- One of six side-by-side toes on a rover's gripping claw; each finds its own hold on rock.
- Datum: the upper inner pin; x points outward, depths go down.
- Four fixed pins of 2 mm cross the toe: at x = 0 and 11, at depths 0 and 15.5.
- It stands in a slot 0.9 wide. The slot's back is at x = −4.5 and its roof 3.2 above the pins.
- The spine's point: x = 3, depth 25.5, leaning inward, the way the claw pulls.
- The point must rise 1.5 on its own when it meets rock, and spring back. It may shift about 0.6 outward before the grip is carried firmly.
- Grip: 3.3 N each, 20 N if only one toe catches.
- Dry rock; 270 a year.

The toe must be soft upward, firm under grip, and only half a millimetre thick. One piece of hard 301 strip, 0.5 mm thick and laser-cut, is block, spring and spine together, with nothing to assemble 270 times a year.

The upper block hangs on two pins. Below it, slots cut from alternate sides leave five beams of 0.8 mm, about 17.7 mm long. Each bends 0.3 mm when the point rises 1.5 mm, which gives roughly 440 MPa. That is well inside what hard 301 springs back from. The rate is about 1.8 N/mm.

The flexure alone would be dragged sideways by the grip. So the foot has two windows round the lower pins. They let it rise 1.6 mm and shift 0.2 mm outward, and then the pins carry the pull.

The windows alone wouldn't make the grip firm. It pulls 10 mm below those pins, and windows tall enough for the rise would let the foot tilt by 1.7 mm over the 11 mm between them, about 9°, which the soft beams don't prevent. At 3.3 N the point would move about 1.7 mm outward, not 0.6. So an arm 3 mm wide rises from the foot's outer end, 0.5 mm clear of the beams, to the height of the upper pins. There its tip stands 0.2 mm from the upper block, which itself has 0.1 mm of play on its pins. The point shifts 0.2 + 10 × 0.5 / 15.5, about 0.5 mm, and then arm and pins hold it. When the point rises, the arm slides up beside the block.

The gap behind the arm ends 1 mm down in the foot, in a round, so that no sharp corner lies at the last beam's bend.

The spine is 5 mm wide at its root and 5.4 mm long. With 20 N at its point the root sees about 50 MPa. The arm then presses on the block with about 13 N, and its own root sees about 260 MPa, which hard 301 bears too.

The model, in CadQuery:

```python
"""Toe. A pinned block, a folded flexure and a foot with a spine that points inward.
Two pins in the foot's windows end the flexure's travel and carry the grip; the foot's arm meets the block, and keeps the foot from tilting.
x runs outward from the claw's middle and y up; the upper inner pin, the brief's datum, is at (50, -99)."""

import cadquery as cq

CLAW_TRAVEL = 12
TOE_PIN_D = 2
SOLE_Z = -111
TOE_T = 0.5
TOE_TOP = -96
TOE_IN = 46
TOE_OUT = 64.5
TOE_BLOCK, TOE_BEAMS, TOE_BEAM, TOE_GAP, TOE_FOOT, TOE_GIVE, TOE_RISE = 6, 5, 0.8, 1.1, 6.5, 0.1, 1.5
TOE_ARM, TOE_ARM_GAP, TOE_ARM_PLAY = 3, 0.5, 0.2  # the arm's width, and its distance from the beams and from the block
TOE_PINS, TOE_STOPS = ([(50, z), (61, z)] for z in (-99, -114.5))
HOOK = (53, SOLE_Z - CLAW_TRAVEL - TOE_RISE)  # the spines reach a boulder of 115 radius, and give way to a flat one

long, first = TOE_OUT - TOE_IN, TOE_TOP - TOE_BLOCK
heel, hole = first - TOE_BEAMS * (TOE_GAP + TOE_BEAM) - TOE_GAP - TOE_FOOT, TOE_PIN_D + 0.2
arm, root, tip = TOE_OUT + TOE_ARM_GAP, heel + TOE_FOOT - 1, TOE_PINS[0][1] + 1  # the arm's inner face and its two ends

gaps = [
    ((TOE_IN + TOE_OUT) / 2 + (-1) ** k * (long / 2 + TOE_BEAM), first - TOE_GAP / 2 - k * (TOE_GAP + TOE_BEAM))
    for k in range(TOE_BEAMS + 1)
]
windows = (
    cq.Workplane("XY")
    .pushPoints([(x - TOE_GIVE / 2, z - TOE_RISE / 2) for x, z in TOE_STOPS])
    .rect(hole + TOE_GIVE, hole + TOE_RISE)
    .extrude(TOE_T)
    .edges("|Z")
    .fillet(TOE_PIN_D / 2)
)

toe = (
    cq.Workplane("XY")
    .polyline([
        (TOE_IN, TOE_TOP), (TOE_IN, heel), (HOOK[0] + 2, heel), HOOK,
        (HOOK[0] + 7, heel), (TOE_OUT, heel), (TOE_OUT, TOE_TOP),
    ])
    .close()
    .extrude(TOE_T)
    .pushPoints(gaps)
    .slot2D(2 * long, TOE_GAP)
    .cutBlind(TOE_T)
)
toe = toe.union(
    cq.Workplane("XY")
    .polyline([
        (TOE_OUT, heel), (arm + TOE_ARM, heel + TOE_ARM), (arm + TOE_ARM, tip), (TOE_OUT + TOE_ARM_PLAY, tip),
        (TOE_OUT + TOE_ARM_PLAY, tip - 2), (arm, tip - 2), (arm, root), (TOE_OUT, root),
    ])
    .close()
    .extrude(TOE_T)
)
# the gap's round end, clear of the last beam's bend
toe = toe.cut(cq.Workplane("XY").moveTo(TOE_OUT + TOE_ARM_GAP / 2, root).circle(0.6 * TOE_ARM_GAP).extrude(TOE_T))
toe = toe.cut(cq.Workplane("XY").pushPoints(TOE_PINS).circle(hole / 2).extrude(TOE_T))
toe = toe.cut(windows)

result = toe
```
